- A lift-out microplate magazine has two tall walls, fixed only at the bottom. This part keeps their upper ends the right distance apart, and the folded handle rests on it.
- Datum: magazine's axis, forward negative in y, z = 0 at the handle's pivot.
- Walls: flat front faces at y = -47.6, from x = ±56 to ±66.
- Handle: folded, its front run lies at y = -62.5 to -65. Soft sleeves on it, from x = ±44.5 to ±61.5, have their underside at z = -9.1.
- Hands lower plates from above, holding them by the long sides at y = ±43, so fingers must pass behind this part.
- The next magazine's back is at y = -69.4.
- Load: someone may pick up a full magazine by this part, 40 N.
- It is wiped with 70% ethanol.
- Two per machine, 1,000 a year.

A strip of sheet can tie the walls, support the handle and leave room for fingers, if it is bent like a shallow hat. I use 5052-H32, which bends well, 2 mm thick and 18 mm high, laser-cut and folded with 2 mm inside radii.

- **Ends:** they lie flat on the walls' front faces, with one M4 screw each, 123 mm apart. Their outer corners are rounded to 8 mm, since hands come near them.
- **Step:** the middle stands 15 mm further forward. That brings it under the handle's front run, so the sleeves' inner ends come to rest on its upper edge. It also leaves 19.6 mm behind it for fingers, and nearly 5 mm to the next magazine.
- **Strength:** lifted at the middle, the bar bends on edge: 40 x 123 / 4 = 1230 N mm. With a section modulus of 2 x 18² / 6 = 108 mm³ that is 11 MPa. The step also twists each end, by 20 x 15 = 300 N mm. That makes 300 / (0.31 x 18 x 2²) = 13 MPa of shear, as hard on the metal as 23 MPa of tension. 5052-H32 yields at about 160 MPa or more, so the bar holds.

The model, in build123d:

```python
"""Cross bar, about the magazine's axis. The handle's pivot is at z = 556 here, not at 0."""

from build123d import *

NEST_L = 128.4
NEST_YS = (-91, -181)
FOOT_H = 10
HOUSING_X = 80
SHEET = 1.5
SOFFIT_Z = 71
TAIL_Y = 330
GATE_Z = 155
SOCKET_Y = 308
USB_X = -20
USB_HOLES = [(10.5, 0), (-10.5, 0)]
FLOOR_Z = 14
PLATE_T = 6
FRONT_Y = 24
REAR_Y = 264
SILL_Z = 94.5
SPINE_Z = 109
POST_T = 8
OUTER_X = HOUSING_X - SHEET
INNER_X, EDGE_X = OUTER_X - PLATE_T, OUTER_X - PLATE_T / 2
TOWER_Y, DECK_Z = FRONT_Y - PLATE_T, SPINE_Z + PLATE_T
BOARD_T = 1.6
BOARD_Z = 240
BOARD_GAP = 5
BOARD_HOLES = [(0, -11), *[(u, v) for u in (-61, 61) for v in (-50, 50)]]
MAGAZINE_YS = (87, 204)
WALL_X = 70
WALL_Y = 47.6
FRAME_X = 77
BOSS_X = 81
STUD_Z = 169
HANDLE_Z = 556
HANDLE_W = 17
SLEEVE = 0.6
BAR_W, BAR_T, BAR_STEP = 18, 2, 15
BAR_Z = HANDLE_Z - HANDLE_W / 2 - SLEEVE - BAR_W / 2
HEEL_Z = 165.5
DOG_GAP = 0.8
CAM_X = 73
CAM_Z = 151
CAM_D = 7.94
CAM_YS = (35, 275.5)
CAM_FLAG_R = 14
CAM_SPACER = 23
COUPLING_L = 16
COUPLING_HUB = 5
SEAT_BAR_Z = 143
LOCK_FRONT = (92, 77, 164.5)
GUIDE_H = 10
SHAFT_FLAT = 0.5
POST_Y = sum(MAGAZINE_YS) / 2
LIFT_RAIL_Y = POST_Y - POST_T / 2 - MAGAZINE_YS[0]
LIFT_NUT_Z = 44.5
LIFT_BLOCK_Z = 34
FORK_Z = 51
FORK_T = 2
LIFT_FLAG_X = 18
LIFT_HOME = 1
ARM_HOME = 5
BELT_X = 20
BELT_Z = 120
IDLER_Y = -5
DRIVE_Y = 314
CLAMP_Y = 7
CARRIER_BLOCK_Y = 12
FLAG_X = -20
BRIDGE_Z = DECK_Z + GUIDE_H
BRIDGE_T = 6
ARM_SCREW = (-34, -3.5)
ARM_BLOCK_Z = 264
SHELF_Z = 287
ARM_FLAG_X = -44
WRIST_CENTRES = 71.6
WRIST_BELT_Z = 254
WRIST_MOTOR_Z = 260
EAR_X = 40
EAR_Y = -34
WRIST_Y = -171
BEAM_Z, BEAM_TOP, POSTS, POST_H = 237, 249, ((-7, -55), (7, -55), (0, -139)), 38
LINK_Z = 222
BOX_X = 34
BOX_Y = 41
BOX_TOP = 230
BOX_COVER = 2
FINGER_Y = 45
FINGER_HOLES = ((-6, 196), (-6, 186), (16, 186))
BRACKET_X = 8.5
OVAL_Z = 211
WRIST_MOTOR_Y = WRIST_Y + WRIST_CENTRES
UP, DOWN, RIGHT, LEFT, BACK, FORE = (0, 0, 1), (0, 0, -1), (1, 0, 0), (-1, 0, 0), (0, 1, 0), (0, -1, 0)
SIDES = (1, -1)
CUT = Mode.SUBTRACT
UNDER = (Align.CENTER, Align.CENTER, Align.MAX)


def at(x, y, z, out=UP, x_dir=None):
    return Plane((x, y, z), x_dir=x_dir, z_dir=out).location


HERE, HALF_TURN = Location(), Rot(Z=180)
MAGAZINES = [Pos(Y=y) for y in MAGAZINE_YS]
FLANKS = [m * turn for m in MAGAZINES for turn in (HERE, HALF_TURN)]
LIFTS = [MAGAZINES[0], MAGAZINES[1] * HALF_TURN]
GRIPPER = Pos(Y=NEST_YS[0])
JAWS = [GRIPPER, GRIPPER * HALF_TURN]
CAMS = [Pos(CAM_X, 0, CAM_Z), Pos(-CAM_X, 0, CAM_Z) * Rot(Y=180)]
CAM_MOTORS = [c * at(0, REAR_Y + PLATE_T + CAM_SPACER, 0, FORE, LEFT) for c in CAMS]
COUPLINGS = [c * at(0, CAM_YS[1] - COUPLING_HUB, 0, BACK, LEFT) for c in CAMS]
COUPLING_BORES = ((CAM_D, COUPLING_HUB / 2), (4, COUPLING_L - COUPLING_HUB / 2))
PULLEYS = [Pos(BELT_X, DRIVE_Y, BELT_Z), at(0, WRIST_MOTOR_Y, WRIST_BELT_Z, DOWN, RIGHT)]
BOARD = at(0, REAR_Y + PLATE_T + BOARD_GAP, BOARD_Z, BACK, LEFT)
SENSORS = [*[at(-LIFT_FLAG_X, POST_Y - s * POST_T / 2, LIFT_NUT_Z + LIFT_HOME, (0, -s, 0), LEFT) for s in SIDES],
           at(FLAG_X, 316, DECK_Z, UP, LEFT), at(ARM_FLAG_X, TOWER_Y, BEAM_TOP + 12.5 + ARM_HOME, FORE, LEFT)]
PLATE_SENSOR = at(32, TOWER_Y, GATE_Z + 12, FORE, RIGHT)


def square(u, v, across, along=None):
    """The four corners of a hole pattern."""
    return [(u + i * across / 2, v + j * (along or across) / 2) for i in SIDES for j in SIDES]


SCREWS = {
    "sides": ("Cap screw M3x10", [at(s * EDGE_X, y, FOOT_H, DOWN) for s in SIDES for y in (60, 228)]),
    "post": ("Cap screw M3x10", [at(x, POST_Y, FOOT_H, DOWN) for x in (-26, 18)]),
    "front bulkhead": ("Button screw M3x12", [at(s * EDGE_X, TOWER_Y, z, FORE) for s in SIDES for z in (34, 122, 148, 182)]),
    "rear bulkhead": ("Button screw M3x12", [at(s * EDGE_X, REAR_Y + PLATE_T, z, BACK) for s in SIDES for z in (34, 122)]),
    "spine": ("Button screw M3x12", [at(x, POST_Y, DECK_Z) for x in (-13, 20)]),
    "sills": ("Cap screw M3x20", [at(x, 0, SILL_Z, DOWN) for x in (-11, 20)], [Pos(Y=FRONT_Y - 3), Pos(Y=REAR_Y + 3)]),
    "board": ("Button screw M3x12", [BOARD * Pos(u, v, BOARD_T) for u, v in BOARD_HOLES]),
    "panel foot": ("Button screw M3x6", [at(s * 50, 277, FLOOR_Z + SHEET) for s in SIDES]),
    "panel top": ("Black screw M3x8", [at(x, TAIL_Y, SPINE_Z + 3, BACK) for x in (-29, -11)]),
    "usb": ("Button screw M2.5x4", [at(USB_X + x, SOCKET_Y, SOFFIT_Z, DOWN) for x, _ in USB_HOLES]),
    "housing": ("Black screw M3x8", [at(s * HOUSING_X, y, 128, (s, 0, 0)) for s in SIDES for y in (40, 61)]),
    "housing side": ("Black screw M3x8", [at(HOUSING_X, y, 22, RIGHT) for y in (84, 212)]),
    "front cover": ("Tapping screw 4.2x16", [at(s * 75, FRONT_Y, z, BACK) for s in SIDES for z in (200, 345)]),
    "rear cover": ("Tapping screw 4.2x16", [at(s * 73, REAR_Y, z, FORE) for s in SIDES for z in (227, 317)]),
    "lift sensors": ("Button screw M3x5", [s * Pos(10, 0, 1.5) for s in SENSORS[:2]]),
    "carrier sensor": ("Button screw M3x6", [SENSORS[2] * Pos(10, 0, 1.5)]),
    "arm sensor": ("Button screw M3x6", [SENSORS[3] * Pos(10, 0, 1.5)]),
    "plate sensor": ("Button screw M3x12", [PLATE_SENSOR * Pos(s * 5, 2, 7) for s in SIDES]),
    "lift motors": ("Cap screw M3x8", [at(x, y, FOOT_H, DOWN) for m in MAGAZINE_YS for x, y in square(0, m, 31)]),
    "lift rails": ("Cap screw M3x8", [o * at(0, LIFT_RAIL_Y - 3, z + k, FORE) for o, z in zip(LIFTS, (22, 42)) for k in (0, 60)]),
    "lift block": ("Cap screw M3x8", [at(x, LIFT_RAIL_Y - GUIDE_H - 5.5, z, FORE) for x, z in square(0, LIFT_BLOCK_Z, 15, 10)], LIFTS),
    "lift nut": ("Cap screw M3x12", [at(0, s * 8, FORK_Z + FORK_T) for s in SIDES], LIFTS),
    "fork": ("Cap screw M3x8", [at(0, 30, FORK_Z + FORK_T)], LIFTS),
    "carrier guide": ("Cap screw M3x8", [at(0, y, DECK_Z + 3) for y in (-1, 19, 119, 219, 319)]),
    "carrier motor": ("Button screw M2.5x10", [at(x, y, DECK_Z) for x, y in square(BELT_X, DRIVE_Y, 23)]),
    "bridge": ("Countersunk screw M3x8", [at(x, y, BRIDGE_Z + BRIDGE_T - 0.5) for x, y in square(0, CARRIER_BLOCK_Y, 15, 16)]),
    "idler": ("Button screw M3x25", [at(BELT_X, IDLER_Y, BELT_Z + 4.5)]),
    "belt clamp": ("Button screw M3x12", [at(BELT_X + 0.5, CLAMP_Y, BRIDGE_Z + BRIDGE_T)]),
    "rails": ("Button screw M3x25", [at(s * (NEST_L / 2 + SHEET), y, BRIDGE_Z + 3, (s, 0, 0)) for s in SIDES for y in (-5, 6)]),
    "ears": ("Button screw M3x16", [at(s * EAR_X, EAR_Y + 5, BRIDGE_Z + 3, (-s, 0, 0)) for s in SIDES]),
    "strips": ("Button screw M2.5x10", [at(s * (NEST_L / 2 + SHEET), y + k * 27, 125, (s, 0, 0)) for s in SIDES for y in NEST_YS for k in SIDES]),
    "pulley": ("Set screw M3x4", [at(6, 0, 7, RIGHT)], PULLEYS),
    "seat": ("Button screw M3x16", [at(EDGE_X, s * 31, SEAT_BAR_Z) for s in SIDES], FLANKS),
    "cam motor": ("Cap screw M2.5x30", [at(0, s * 14, -1.5, DOWN) for s in SIDES], CAM_MOTORS),
    "cam flag": ("Cap screw steel M3x16", [at(1.5 - CAM_FLAG_R, REAR_Y - 4.5, 0, LEFT)], CAMS),
    **{name: (f"Set screw M3x{length}", [at(d / 2 - SHAFT_FLAT + length, 0, z, RIGHT)], COUPLINGS)
       for name, length, (d, z) in zip(("shaft hub", "motor hub"), (4, 6), COUPLING_BORES)},
    "front blocks": ("Countersunk screw M3x20", [at(s * LOCK_FRONT[0], MAGAZINE_YS[0] + k * 8, 139, (s, 0, 0)) for s in SIDES for k in SIDES]),
    "rear blocks": ("Button screw M3x16", [at(s * INNER_X, y, 129, (-s, 0, 0)) for s in SIDES for y in (205, 250)]),
    "wall": ("Cap screw M3x8", [at(FRAME_X - 3, y, 181, RIGHT) for y in (-36, 0, 36)], FLANKS),
    "stud": ("Cap screw M4x5", [at(BOSS_X, 0, STUD_Z, RIGHT)], FLANKS),
    "dog": ("Set screw M4x8", [at(74.1, s * 17, HEEL_Z + DOG_GAP - 8, DOWN) for s in SIDES], FLANKS),
    "cross bar": ("Pan screw M4x6", [at(s * 61.5, -WALL_Y - BAR_T, BAR_Z, FORE) for s in SIDES], MAGAZINES),
    "arm guide": ("Cap screw M3x8", [at(0, TOWER_Y - 3, z, FORE) for z in (170, 230, 290)]),
    "arm block": ("Cap screw M3x16", [at(x, TOWER_Y - GUIDE_H - 13.5, z, FORE) for x, z in square(0, ARM_BLOCK_Z, 15, 16)]),
    "arm nut": ("Cap screw M3x16", [at(ARM_SCREW[0] + s * 8, ARM_SCREW[1], BEAM_TOP + 12.5) for s in SIDES]),
    "arm motor": ("Countersunk screw M3x12", [at(x, y, SHELF_Z, DOWN) for x, y in square(*ARM_SCREW, 31)]),
    "shelf": ("Button screw M3x12", [at(ARM_SCREW[0] + s * 9, FRONT_Y, SHELF_Z + POST_T / 2, BACK) for s in SIDES]),
    "beam": ("Cap screw M4x16", [at(0, y, BEAM_Z + 4.5, DOWN) for y in (-9, 2)]),
    "wrist motor": ("Cap screw M2.5x20", [at(x, y, WRIST_MOTOR_Z - 16.5, DOWN) for x, y in square(0, WRIST_MOTOR_Y, 23)]),
    "wrist pulley": ("Set screw M3x4", [at(0, WRIST_Y + 9.5, WRIST_BELT_Z + 7, BACK)]),
    "arm cover": ("Cap screw M3x8", [at(x, y, BEAM_TOP + POST_H + 2) for x, y in POSTS]),
    "link": ("Button screw M3x35", [at(s * 9, 11 - BOX_Y, LINK_Z, BACK) for s in SIDES], [GRIPPER]),
    "box covers": ("Black screw M3x8", [at(s * (BOX_X + BOX_COVER), k * 35, LINK_Z, (s, 0, 0)) for s in SIDES for k in SIDES], [GRIPPER]),
    "bracket": ("Button screw M2.5x8", [at(-28, s * 24, BOX_TOP) for s in SIDES], [GRIPPER]),
    "grip motor": ("Button screw M2.5x4", [at(BRACKET_X + 1.5, s * 14, OVAL_Z, RIGHT) for s in SIDES], [GRIPPER]),
    "grip cam": ("Set screw M3x3", [at(0, 0, OVAL_Z + 4.5)], [GRIPPER]),
    "finger": ("Cap screw M3x8", [at(x, -FINGER_Y - SHEET, z, FORE) for x, z in FINGER_HOLES], JAWS),
}
CLEARANCE = {2: 2.4, 2.5: 2.9, 3: 3.4, 4: 4.5, 4.2: 4.5}


def screw_size(kind):
    return [float(n) for n in kind.split()[-1].lstrip("M").split("x")]


def seats(group, origin=HERE):
    """Where the heads of a group of screws bear, as seen from an origin."""
    _, places, origins = (*SCREWS[group], [HERE])[:3]
    return [origin.inverse() * o * p for o in origins for p in places]


def bore(places, d, depth):
    with Locations(*places):
        Cylinder(d / 2, depth, align=UNDER, mode=CUT)


def clear(*groups, origin=HERE, sunk=0, play=0):
    """Clearance holes for groups of screws, counterbored if sunk."""
    for group in groups:
        kind = SCREWS[group][0]
        d, length = screw_size(kind)
        bore(seats(group, origin), CLEARANCE[d] + play, length)
        with Locations(*[seat * Pos(Z=sunk) for seat in seats(group, origin)]):
            if kind.startswith("Countersunk"):
                Cone(0, 3.4 + sunk, 3.4 + sunk, align=UNDER, mode=CUT)
            elif sunk:
                Cylinder(d + play / 2, sunk, align=UNDER, mode=CUT)


def level(z):
    return Plane.XY.offset(z)


def outline(*corners, mode=Mode.ADD):
    """A polygon in the open sketch; a corner's third number is its radius."""
    face = Face(Wire.make_polygon([c[:2] for c in corners]))
    for u, v, r in (c for c in corners if len(c) == 3):
        face = face.fillet_2d(r, [face.vertices().sort_by_distance((u, v, 0))[0]])
    add(face, mode=mode)


def both_halves(*half):
    return [*half, *[(-c[0], *c[1:]) for c in reversed(half)]]


def bent(t, *line):
    """The section of a sheet along its middle line, with inside radii of one thickness."""
    ways = [(Vector(b) - Vector(a)).normalized() for a, b in zip(line, line[1:])]
    edges = {1: [], -1: []}
    for point, a, b in zip(line, ways[:1] + ways, ways + ways[-1:]):
        mitre, turn = Vector(UP).cross(a + b) * (t / 2 / (1 + a.dot(b))), a.cross(b).Z
        for s in SIDES:
            radius = [t if s * turn > 0 else 2 * t] if abs(turn) > 0.01 else []
            edges[s].append((*tuple(Vector(point) + mitre * s)[:2], *radius))
    outline(*edges[-1], *reversed(edges[1]))


y = -WALL_Y - BAR_T / 2
with BuildPart() as p:
    with BuildSketch(level(BAR_Z)):
        bent(BAR_T, *both_halves((WALL_X, y), (51, y), (46, y - BAR_STEP)))
    extrude(amount=BAR_W / 2, both=True)
    fillet([e for e in p.edges().filter_by(Axis.Y) if abs(e.center().X) > WALL_X - 1], 8)
    clear("cross bar", origin=MAGAZINES[0])

result = p.part
```
